- Gives a small robot car its grip on vinyl, wood and short carpet. The car also turns on the spot.
- Rolling diameter 70 mm, which fixes the car's height and speed.
- Datum: the wheel's middle plane, on its axis.
- Rim: seat 52 mm across between two lips of 55 mm. The lips' inner faces are 11.9 mm and their outer faces 13 mm each side of the datum. Two ribs, 3 mm wide and 1.1 mm high, run across the seat opposite each other.
- The car's floor plate ends 16 mm inboard of the datum.
- Each wheel carries 4.6 N and transmits up to 0.08 N m.
- Pupils fit it by hand, without glue.
- 6,000 a year.

Grip and stretching over a lip by hand both call for soft rubber, so I mould it in natural rubber. The tread is formed by segments that draw outward, and the cured tyre is stripped off the core.

With only 4.6 N to carry, a solid tyre would hardly give. This one is hollow, with a 2.8 mm wall. It is 27 mm wide, which leaves 2.5 mm to the floor plate.

The two beads have a free bore of 50.9 mm, so the 52 mm seat stretches them by 2 per cent and the lips keep them in. Friction alone need not carry the drive: slots in the beads fit over the rim's ribs. At stall these take 0.08 / 0.026 = 3.1 N between them.

The tread is crowned to a 90 mm radius, so the middle bears first and scrubs less when the car turns on the spot. Six grooves run round it, 0.9 mm deep, leaving 1.9 mm of wall. Cross grooves repeat 26 times round.

The part in FreeCAD (millimetres):

```python
"""Tyre."""

import math
import FreeCAD as App
import Part
from FreeCAD import Vector

TYRE_D, TYRE_W, TYRE_WALL = 70, 27, 2.8
TREAD_PITCHES, TREAD_DEPTH, GROOVE_W, CROSS_GROOVE_W = 26, 0.9, 0.8, 1.5
TREAD_GROOVES = (1.8, 5.2, 8.6)  # each side of the middle
CROWN_R = 90
RIM_D = 55
RIM_W = 26
RIM_SEAT_D = 52
LIP_T = 1.1
BEAD_W, BEAD_STRETCH = 2.6, 0.55  # the tyre is stretched 2 % onto its seat
KEY_W, KEY_H = 3, 1.1  # two ribs on the seat drive the tyre
SIDES = (-1, 1)


def crown(z):
    """The tread's radius at z from its middle."""
    return TYRE_D / 2 - CROWN_R + math.sqrt(CROWN_R ** 2 - z ** 2)


def bulged_arc(start, end, radius, outward):
    """The short arc from start to end, bulging towards outward."""
    sagitta = radius - math.sqrt(radius ** 2 - ((end - start).Length / 2) ** 2)
    return Part.Arc(start, (start + end) * 0.5 + outward * (sagitta / outward.Length), end).toShape()


def centred_box(length, width, height):
    """A box with its middle at the origin."""
    return Part.makeBox(length, width, height, Vector(-length / 2, -width / 2, -height / 2))


side, bead, shoulder = TYRE_W / 2, RIM_SEAT_D / 2 - BEAD_STRETCH, TYRE_W / 2 - 1.8
lip_z = RIM_W / 2 - LIP_T
inner = lip_z - 0.3 - BEAD_W

tread = Part.Arc(Vector(crown(shoulder), 0, -shoulder), Vector(crown(0), 0, 0), Vector(crown(shoulder), 0, shoulder)).toShape()

# the shoulder's arc runs on tangent to the tread
start, end = Vector(crown(shoulder), 0, shoulder), Vector(crown(shoulder) - 2.2, 0, side)
chord = end - start
angle = math.asin(shoulder / CROWN_R)
shoulder_r = chord.Length ** 2 / (2 * chord.dot(Vector(-math.cos(angle), 0, -math.sin(angle))))
half = [bulged_arc(start, end, shoulder_r, Vector(chord.z, 0, -chord.x))]

points = [(crown(shoulder) - 2.2, side), (RIM_D / 2 + 1, side), (RIM_D / 2 + 0.35, side - 0.6), (RIM_D / 2 + 0.1, lip_z), (bead, lip_z - 0.4),
          (bead, inner), (bead + 1.4, inner), (bead + 3.4, side - TYRE_WALL + 0.2), (crown(shoulder) - TYRE_WALL + 0.2, side - TYRE_WALL)]
half += Part.makePolygon([Vector(x, 0, z) for x, z in points]).Edges

start, end = Vector(crown(shoulder) - TYRE_WALL + 0.2, 0, side - TYRE_WALL), Vector(crown(0) - TYRE_WALL, 0, 0)
chord = end - start
half.append(bulged_arc(start, end, CROWN_R, Vector(-chord.z, 0, chord.x)))

edges = [tread] + half + [e.mirror(Vector(0, 0, 0), Vector(0, 0, 1)) for e in half]
profile = Part.Face(Part.Wire(Part.sortEdges(edges)[0]))

grooves = []
for z in TREAD_GROOVES:
    for s in SIDES:
        x0, x1 = crown(z) - TREAD_DEPTH, crown(z) + TREAD_DEPTH
        z0, z1 = s * z - GROOVE_W / 2, s * z + GROOVE_W / 2
        grooves.append(Part.Face(Part.makePolygon([Vector(x0, 0, z0), Vector(x1, 0, z0), Vector(x1, 0, z1), Vector(x0, 0, z1), Vector(x0, 0, z0)])))
profile = profile.cut(grooves).Faces[0]
tyre = profile.revolve(Vector(0, 0, 0), Vector(0, 0, 1), 360)

key = centred_box(2 * KEY_H, KEY_W, TYRE_W)
tyre = tyre.cut([key.translated(Vector(s * RIM_SEAT_D / 2, 0, 0)) for s in SIDES])

a, b, c = TREAD_GROOVES  # cross grooves: straight in the outer rows, slanting over the middle ones
rows = [(0, 0, 2 * a, 40), *[(s * (a + b) / 2, s * 3.8, b - a, 22) for s in SIDES], *[(s * (b + c) / 2, s * 5, c - b, 0) for s in SIDES], *[(s * (c + side) / 2, s * 5.5, side - c + 0.4, 0) for s in SIDES]]
for z, lead, width, slant in rows:
    box = centred_box(2 * TREAD_DEPTH - 0.3, CROSS_GROOVE_W, width / math.cos(math.radians(slant)) + 0.3)
    tilt = App.Rotation(Vector(0, 1, 0), -math.degrees(math.asin(z / CROWN_R))) * App.Rotation(Vector(1, 0, 0), -slant)
    on_crown = App.Placement(Vector(crown(z), 0, z), tilt)
    cutters = []
    for k in range(TREAD_PITCHES):
        turn = App.Placement(Vector(0, 0, 0), App.Rotation(Vector(0, 0, 1), lead + k * 360 / TREAD_PITCHES))
        cutters.append(box.transformed((turn * on_crown).toMatrix()))
    tyre = tyre.cut(cutters)

result = tyre.removeSplitter()
Part.show(result)
```
